- Closes the front of a hydraulic cylinder bored in a rotating spindle, guides and seals the rod, and clamps a carrier to the spindle.
- Datum: the spindle's front shoulder, on which the carrier's lugs rest.
- Spindle: M28 × 1 internal thread in the 12.5 mm behind the shoulder; smooth 26 mm bore from 16.5 mm behind it.
- Carrier: lugs 5.5 mm thick with a 28.4 mm hole, at the bottom of a 40 mm well.
- Rod: 14 mm, chromed. Its head, 17 mm across at the end and widening, comes back to 9.5 mm ahead of the shoulder.
- The piston must stop with its 19 mm collar 23 mm behind the shoulder.
- Push at that stop: 6.9 kN working, 10.3 kN at 210 bar proof.
- Seawater and silt at the front. 60 a year.

Three jobs share one axis, so all seats and grooves are turned in one chucking, from 316 because the front face stands in the sea.

The inner end is a 26 mm pilot with an O-ring, and its face is the piston's stop. The M28 thread engages about 10 mm. A 39.5 mm rim, 5 mm thick, bears on the carrier's lugs. Tightened to 90 Nm, it clamps with about 90 / (0.2 × 0.028) = 16 kN, so the joint stays shut at 10.3 kN.

Inside, two PTFE guide rings 10 mm apart come first, where oil reaches them. The rod seal and then the wiper lie outside them. Beyond the wiper the bore opens to 16.5 mm so that silt falls away. A 20 mm recess lets the rod head come back 1 mm past the front face.

The well leaves no room for a hexagon, so four 4 mm holes take a pin socket.

CAD program (CadQuery, mm):

```python
"""Gland. z = 0 is its inner end, 23 mm behind the spindle's shoulder; z runs toward the front.

X_ names are stations along the spindle's axis, on which the shoulder is at X_LUGS.
"""

import cadquery as cq

LEAD = 0.5  # lead-in chamfer
FIT = 0.04
O_GROOVE = {1.5: (1.15, 2), 2: (1.55, 2.65), 3: (2.4, 4.15)}  # cord: depth, width; rings that hold oil pressure are 90 Shore
GLIDE_DEPTH, GLIDE_W = 2.45, 2.15
WIPER_DEPTH, WIPER_W, WIPER_RELIEF = 2.4, 2.5, 2.5  # outside the wiper the bore is that much wider than the rod, so that silt falls away
BAND_T = 1.55
BAND_W = 4.15
X_LUGS = 45
LUG_T = 5.5
ROD_D = 14
RELIEF_W = 2.5
MOUTH_D = 26
GLAND_THREAD_D = 28
X_GLAND, GLAND_BORE, GLAND_RING_AT, GLAND_THREAD_AT, GLAND_RELIEF_D, GLAND_RIM_D, GLAND_RIM_T = 22, 14.3, 3, 13, 26.5, 39.5, 5
GLAND_L = X_LUGS + LUG_T + GLAND_RIM_T - X_GLAND
ROD_GUIDES_AT, ROD_SEAL_AT, WIPER_AT, GLAND_RECESS_D, GLAND_RECESS = (4.5, 14.5), 19.5, 23.3, 20, 7  # both guide rings lie in the oil
SPANNER_HOLE_D, SPANNER_HOLE_DEPTH, SPANNER_PCD = 4, 3.5, 31


def shaft(d, start, end, lead=LEAD):
    return [(d - 2 * lead, start), (d, start + lead), (d, end - lead), (d - 2 * lead, end)]


def hole(d, start, end, lead=LEAD):
    return [(d + 2 * lead, start), (d, start + lead), (d, end - lead), (d + 2 * lead, end)]


def groove(root, middle, width):
    return root, middle - width / 2, middle + width / 2


def o_groove(bore, cord, middle):
    depth, width = O_GROOVE[cord]
    return groove(bore - 2 * depth, middle, width)


def half_section(outside, inside):
    return cq.Workplane("XZ").polyline([(d / 2, z) for d, z in outside + inside[::-1]]).close()


def groove_section(grooves, open_to):
    section = cq.Workplane("XZ")
    for root, start, end in grooves:
        section = section.moveTo((root + open_to) / 4, (start + end) / 2).rect(abs(root - open_to) / 2, end - start)
    return section


RIM_AT, RECESS_AT = GLAND_L - GLAND_RIM_T, GLAND_L - GLAND_RECESS
GLAND_OUT = [
    *shaft(MOUTH_D - FIT, 0, GLAND_L)[:2], (MOUTH_D - FIT, GLAND_THREAD_AT - 1), (GLAND_THREAD_D, GLAND_THREAD_AT), (GLAND_THREAD_D, RIM_AT),
    (GLAND_RIM_D, RIM_AT), *shaft(GLAND_RIM_D, RIM_AT, GLAND_L)[2:]]
GLAND_GUIDE = [*hole(GLAND_BORE, 0, WIPER_AT)[:2], (GLAND_BORE, WIPER_AT)]
GLAND_MOUTH = [(ROD_D + WIPER_RELIEF, WIPER_AT), (ROD_D + WIPER_RELIEF, RECESS_AT), (GLAND_RECESS_D, RECESS_AT), *hole(GLAND_RECESS_D, RECESS_AT, GLAND_L, 1)[2:]]
GLAND_RING_GROOVE, GLAND_RELIEF = o_groove(MOUTH_D, 1.5, GLAND_RING_AT), (GLAND_RELIEF_D, RIM_AT - RELIEF_W, RIM_AT)
GLAND_GROOVES = [
    *[groove(ROD_D + 2 * BAND_T, z, BAND_W) for z in ROD_GUIDES_AT],
    groove(ROD_D + 2 * GLIDE_DEPTH, ROD_SEAL_AT, GLIDE_W), groove(ROD_D + 2 * WIPER_DEPTH, WIPER_AT, WIPER_W)]

gland = (
    half_section(GLAND_OUT, GLAND_GUIDE + GLAND_MOUTH).revolve(360, (0, 0), (0, 1))
    .cut(groove_section([GLAND_RING_GROOVE, GLAND_RELIEF], GLAND_RIM_D).revolve(360, (0, 0), (0, 1)))
    .cut(groove_section(GLAND_GROOVES, ROD_D).revolve(360, (0, 0), (0, 1)))
    .faces(">Z").workplane(origin=(0, 0, GLAND_L))
    .polarArray(SPANNER_PCD / 2, 45, 360, 4)
    .hole(SPANNER_HOLE_D, SPANNER_HOLE_DEPTH)
)

result = gland
```
